- Middle housing of a small servo motor. It holds the stator, carries off its 28 W of heat and takes 1.91 N m of reaction torque.
- Datum: front joint face and motor axis; distances run rearward, x right and y up seen from the output end.
- Front flange: spigot 72.97 mm, 2.7 long, with a 73 x 1 O-ring.
- Steel stator ring: 74.08 mm across, from 8 to 25, entered from the rear.
- Rear bracket: joint face at 32.5, spigot 73.97 mm, 2.7 long, with a 74 x 1 O-ring.
- Four M3 tie screws run through at (20.5, 35), (-35, 20.5), (-20.5, -35), (35, -20.5).
- Power cores leave at the top in a rubber sleeve, 8 across x 5 along, centred at 27.3. Its gasket needs a flat 39.1 above the axis, 21.8 wide, from 20.6 to the rear. The lead block, 21 wide and from 21 to 37, presses the gasket down; it stands on the rear bracket, 39.4 above the axis, and must not touch the frame.
- M6 screw heads, 10 mm across, sit at the corners on a 90 mm circle.
- Bay 82 mm square; splashes, IP55.
- The winding runs at 400 V. Its earth wire ends on the rear bracket, so the frame is earthed through bare metal at its joint faces.
- 10,000 a year.

The frame must grip a steel ring, conduct heat and seal at both ends. I die-cast it in A380 with 0.6° draft outside, then bore, drill and mill it, and paint it outside only. Both joint faces, the bores and the O-ring grooves are masked: paint there would cut the frame off from earth and spoil the fits.

The rear bore is 74 mm, so the ring sits 0.08 mm tight. The mean hoop stress is about 0.08/74 x 71,000 = 77 MPa, half the alloy's yield, which leaves room for more at the thinner places. The front bore is 73 mm, which leaves a 0.5 mm shoulder at 8 mm as the ring's stop.

The outside is 80 mm square, which leaves 2.7 to 2.9 mm of wall between the ring and the flats. The corners are relieved to a radius of 39.3 mm, 0.7 mm clear of the M6 heads.

Each mouth has an O-ring groove 0.8 deep and 1.3 wide. With the spigot's play this squeezes the cord by about 19%. The top flat is milled to 39.1 mm, which leaves 2.1 mm over the bore, and the 8 x 5 slot for the sleeve goes through it.

The part in CadQuery (millimetres):

```python
"""Frame.

z is the motor axis and runs toward the output end. The front joint face lies at z = -10.5, and distances rearward from it run toward -z.
"""

import cadquery as cq

SIDE = 80
FLAT_WIDTH = 50  # each flat side, between the corner reliefs
EDGE_RADIUS = 2.5
RELIEF_RADIUS = 39.3  # floor of the corner reliefs
RELIEF_BLEND = 4
FLANGE_BACK = -10.5
FRAME_BACK = -43
FRAME_DRAFT = 0.6
BLOCK_SEAT = 39.4
SEAT_STEP = 0.3  # the gasket's seat on the frame lies lower, so that the lead block stands on the rear bracket alone
GASKET_SEAT = BLOCK_SEAT - SEAT_STEP
M3_CLEAR = 3.4
LUG_FAR, LUG_NEAR = 35, 20.5
TIE_SCREWS = [(LUG_NEAR, LUG_FAR), (-LUG_FAR, LUG_NEAR), (-LUG_NEAR, -LUG_FAR), (LUG_FAR, -LUG_NEAR)]
GLAND_DEPTH = 0.8
GLAND_WIDTH = 1.3
GLAND_FLARE, GLAND_LEAD = 0.15, 0.3
FRONT_REGISTER = 73
STATOR_D = 74
STACK_FRONT = -18.5
BLOCK_AT = -39.5
BLOCK_WIDTH = 21
BLOCK_LENGTH = 16
SEAT_MARGIN, SEAT_RADIUS = 0.4, 2
LEAD_SLOT, LEAD_SLOT_AT = (8, 5), -37.8


def top_plane(height, z):
    """A plane over the axis that faces up: its x runs across the motor and its y rearward."""
    return cq.Plane(origin=(0, height, z), xDir=(1, 0, 0), normal=(0, 1, 0))


def body_outline():
    """The square body with its four relieved corners."""
    corners = ">X or <X or >Y or <Y"
    return (
        cq.Sketch()
        .rect(SIDE, FLAT_WIDTH)
        .rect(FLAT_WIDTH, SIDE)
        .circle(RELIEF_RADIUS)
        .clean()
        .vertices(f"not({corners})")
        .fillet(RELIEF_BLEND)
        .reset()
        .vertices(corners)
        .fillet(EDGE_RADIUS)
        .reset()
    )


def o_ring_gland(register, face, way, depth=GLAND_DEPTH):
    """(radius, z) from the flared mouth in a joint face to the gland's floor; way is the direction into the metal."""
    wall = register + depth
    return [(wall + GLAND_FLARE, face), (wall, face + way * GLAND_LEAD), (wall, face + way * GLAND_WIDTH)]


def block_seat(height):
    """The cut for the flat under the lead block, which runs from the frame across the rear bracket."""
    return (
        cq.Workplane(top_plane(height, BLOCK_AT))
        .center(0, BLOCK_LENGTH / 2 - SEAT_MARGIN)
        .rect(BLOCK_WIDTH + 2 * SEAT_MARGIN, 2 * BLOCK_LENGTH)
        .extrude(1)
        .edges("|Y")
        .fillet(SEAT_RADIUS)
    )


def make_frame():
    front, rear = FRONT_REGISTER / 2, STATOR_D / 2
    frame = (
        cq.Workplane("XY", origin=(0, 0, FLANGE_BACK))
        .placeSketch(body_outline())
        .extrude(FRAME_BACK - FLANGE_BACK, taper=FRAME_DRAFT)
    )
    # front register, stator seat with its shoulder, and an O-ring gland at each mouth
    bore = (
        cq.Workplane("XZ")
        .polyline([
            (0, FLANGE_BACK), *o_ring_gland(front, FLANGE_BACK, -1), (front, FLANGE_BACK - GLAND_WIDTH),
            (front, STACK_FRONT), (rear, STACK_FRONT), (rear, FRAME_BACK + GLAND_WIDTH + 0.3), (rear + 0.3, FRAME_BACK + GLAND_WIDTH),
            *reversed(o_ring_gland(rear, FRAME_BACK, 1)), (0, FRAME_BACK)])
        .close()
        .revolve(360, (0, 0), (0, 1))
    )
    screws = cq.Workplane("XY").pushPoints(TIE_SCREWS).circle(M3_CLEAR / 2).extrude(FRAME_BACK)
    # for the power lead's cores
    lead_slot = cq.Workplane(top_plane(GASKET_SEAT, LEAD_SLOT_AT)).slot2D(*LEAD_SLOT).extrude(-5)
    return frame.cut(bore).cut(screws).cut(block_seat(GASKET_SEAT)).cut(lead_slot)


result = make_frame()
```
